- Leads the tail of a ball joint round a circle, to swing a toy car's axle. One stands at each end of a shared shaft.
- Datum: the ball joint's centre, on the shaft's axis; distances run toward the car's middle.
- The tail ends in a 7 mm ball, 20.3 mm away and 8.6 mm off the axis. The tail leans 23° and turns in its seat.
- Shaft: 4 mm hexagon bar ending at 22 mm. No play is allowed.
- Two half saddles of 28.2 mm bore support it from 22.1 to 23.7 mm at their seam, which lies level with the axis; from there each face leans out by 0.6°. The two cranks must also hold the shaft endwise.
- Loose leads pass on the ball's side and must not snag. Two posts beside each saddle pinch them 21.5 mm from the axis.
- The front crank carries a wiper, 5.6 mm wide, facing a board at 27.8 mm, which has a 9 mm hole round the axis. Its 2.2 mm screw lies 8.5 mm from the axis on the side away from the tail, and 8 mm aside; its seat is at 25.4 mm.
- A clutch hub ends at 30 mm. At the rear crank, a circuit board lies 4.8 mm above the axis and begins at 27 mm.
- Load: 128 N across the tail's ball; 0.3 N m; 51 rpm.
- 400,000 a year.

With 128 N on the tail, the shaft should not carry the load in bending. The crank is therefore its own bearing: a cup with a 28 mm journal that runs in the saddles, 128 / (28 × 1.6) = 2.9 MPa. The tail's ball sits less than 3 mm from the saddle's middle. Moulded acetal slides there with only grease.

A flange of 31.2 mm runs behind the saddle with 0.3 mm to spare at the seam, and 0.14 mm at top and bottom, where the saddle's draft has thickened it. With one crank at each end, the flanges trap the shaft.

The socket is 7.15 mm across and 6.2 mm deep, with a flared mouth for the leaning tail. The cup's back is closed over the shaft's end and its edge is rounded, so leads slide past. Only the socket's rim stands out, by 2.4 mm, and could catch a lead; the posts beside the saddles must hold the leads off it.

The hexagon grips the bar at 3.9 mm across flats for 5 mm; a wider mouth leads the bar in. Inside the cup, a screw post and two ribs hold the wiper straight. The rear crank simply leaves them empty.

The model, in FreeCAD:

```python
"""Crank. A cup that runs in the two half saddles, with its closed back toward the ball and the leads; its off-centre socket takes the ball's tail.
Here z = 0 is the flange's open face, 25.4 from the ball joint's centre, and +z runs toward that joint. CRANK_X is the same face's distance from the car's middle."""

import math
import FreeCAD as App
import Part
from FreeCAD import Vector

CONE = 23  # half angle of the cone that the crank leads the tail round
WALL = 1.8
DRAFT = 1
RIB_DRAFT = 0.6
PILOT_D = 1.7
BOSS_D = 4.6
LEAD_IN = 0.3
TAIL_L, TAIL_BALL_D = 22, 7
SHAFT_AF, SHAFT_L = 4, 86
SHAFT_SEAT_AF, SHAFT_SEAT_L, SHAFT_GUIDE_AF = 3.9, 5, 4.1  # hub and cranks are pressed on, for any play here would steer the car; a wider mouth leads the bar in
CRANK_X, CRANK_R, CRANK_FLANGE_R, CRANK_FLANGE, CRANK_H, CRANK_HUB_D, CRANK_HUB_L = 39.6, 14, 15.6, 1.4, 5.2, 8, 4.6
CRANK_FILLET = 1.2
SOCKET_H = 7.6
WIPER_AT = (-8.5, -8)
WIPER_W = 5.6


def sin(a):
    return math.sin(math.radians(a))


def cos(a):
    return math.cos(math.radians(a))


def tan(a):
    return math.tan(math.radians(a))


THROW = TAIL_L * sin(CONE)


def prism(near, far):
    """The solid between two outlines with equally many corners."""
    sides = [[near[k - 1], near[k], far[k], far[k - 1]] for k in range(len(near))]
    return hull_of([near, far, *sides])


def hull_of(facets):
    """The solid that flat facets enclose."""
    return Part.Solid(Part.Shell([Part.Face(Part.makePolygon(corners + corners[:1])) for corners in facets]))


def rib(x0, x1, y0, y1, tip, root):
    """A drafted rib, with these sizes at its tip."""
    g = abs(root - tip) * tan(RIB_DRAFT)
    near = [Vector(x0, y0, tip), Vector(x1, y0, tip), Vector(x1, y1, tip), Vector(x0, y1, tip)]
    far = [Vector(x0 - g, y0 - g, root), Vector(x1 + g, y0 - g, root), Vector(x1 + g, y1 + g, root), Vector(x0 - g, y1 + g, root)]
    return prism(near, far)


def post(x, y, d, z0, z1, draft):
    """A round boss or core pin of diameter d at z0, which widens by the draft toward z1."""
    h = abs(z1 - z0)
    return Part.makeCone(d / 2, d / 2 + h * tan(draft), h, Vector(x, y, z0), Vector(0, 0, math.copysign(1, z1 - z0)))


def turned(profile, x=0.0, y=0.0):
    """A profile of (radius, z), revolved about an upright axis."""
    points = [Vector(r, 0, z) for r, z in profile]
    face = Part.Face(Part.makePolygon(points + points[:1]))
    return face.revolve(Vector(0, 0, 0), Vector(0, 0, 1), 360).translated(Vector(x, y, 0))


def bore(x, y, d, mouth, floor, draft=0.0):
    """A cored hole of diameter d at its floor, with a lead-in at its mouth."""
    step, r = math.copysign(LEAD_IN, floor - mouth), d / 2 + (abs(floor - mouth) - LEAD_IN) * tan(draft)
    return turned([(0, mouth), (r + LEAD_IN, mouth), (r, mouth + step), (d / 2, floor), (0, floor)], x, y)


def pilot(x, y, mouth, floor, d=PILOT_D):
    """The drafted hole for a tapping screw; it has diameter d where the thread grips."""
    return bore(x, y, d - 2 * (abs(floor - mouth) - 2 * d) * tan(RIB_DRAFT), mouth, floor, RIB_DRAFT)


def hexagon(af0, af1, z0, z1):
    """A hexagonal prism, af0 across its flats at z0 and af1 at z1."""
    near, far = [[Vector(af / 2 / cos(30) * cos(a), af / 2 / cos(30) * sin(a), z) for a in range(0, 360, 60)] for af, z in ((af0, z0), (af1, z1))]
    return prism(near, far)


def shaft_seat(far, mouth):
    """The hexagon that grips the bar at its far end, and is wider toward its mouth."""
    step = math.copysign(1, mouth - far)
    grip, guide = far + step * SHAFT_SEAT_L, far + step * (SHAFT_SEAT_L + 0.4)
    mouth_af = SHAFT_GUIDE_AF + 2 * abs(mouth - guide) * tan(RIB_DRAFT)
    return [hexagon(SHAFT_SEAT_AF, SHAFT_SEAT_AF, far, grip), hexagon(SHAFT_SEAT_AF, SHAFT_GUIDE_AF, grip, guide), hexagon(SHAFT_GUIDE_AF, mouth_af, guide, mouth),
            post(0, 0, SHAFT_AF, mouth - step * 0.7, mouth, 40)]


floor, socket, (x, y) = CRANK_H - WALL, TAIL_BALL_D + 0.15, WIPER_AT

# the cup, with its hub and its rounded back edge
outline = [Vector(r, 0, z) for r, z in [
    (0, CRANK_H), (0, -CRANK_HUB_L), (CRANK_HUB_D / 2 - 0.1, -CRANK_HUB_L), (CRANK_HUB_D / 2, floor), (CRANK_R - WALL - 0.1, floor), (CRANK_R - WALL, 0), (CRANK_FLANGE_R, 0), (CRANK_FLANGE_R, CRANK_FLANGE),
    (CRANK_R, CRANK_FLANGE), (CRANK_R, CRANK_H - CRANK_FILLET)]]
arc_mid = Vector(CRANK_R - CRANK_FILLET * (1 - cos(45)), 0, CRANK_H - CRANK_FILLET * (1 - sin(45)))
arc_end = Vector(CRANK_R - CRANK_FILLET, 0, CRANK_H)
section = Part.Wire(Part.makePolygon(outline).Edges + [Part.Arc(outline[-1], arc_mid, arc_end).toShape(), Part.LineSegment(arc_end, outline[0]).toShape()])
crank = Part.Face(section).revolve(Vector(0, 0, 0), Vector(0, 0, 1), 360)

bosses = [turned([(0, 0), (socket / 2 + 1.3, 0), (socket / 2 + 1.4, floor), (socket / 2 + 1.3, SOCKET_H - 0.5), (socket / 2 + 0.9, SOCKET_H), (0, SOCKET_H)], THROW), post(x, y, BOSS_D - 0.2, 0, floor, DRAFT)]
ribs = [rib(x + s * (WIPER_W / 2 + 0.55) - 0.5, x + s * (WIPER_W / 2 + 0.55) + 0.5, y - 0.5, y + 2.5, -0.8, floor if s > 0 else 0.5) for s in (-1, 1)]  # they keep the wiper straight
crank = crank.fuse(bosses + ribs).removeSplitter()

holes = [bore(THROW, 0, socket, SOCKET_H, CRANK_FLANGE), post(THROW, 0, socket, SOCKET_H - 0.7, SOCKET_H, 35), pilot(x, y, 0, CRANK_H), *shaft_seat(SHAFT_L / 2 - CRANK_X, -CRANK_HUB_L)]
crank = crank.cut(holes).removeSplitter()

result = crank
Part.show(result)
```
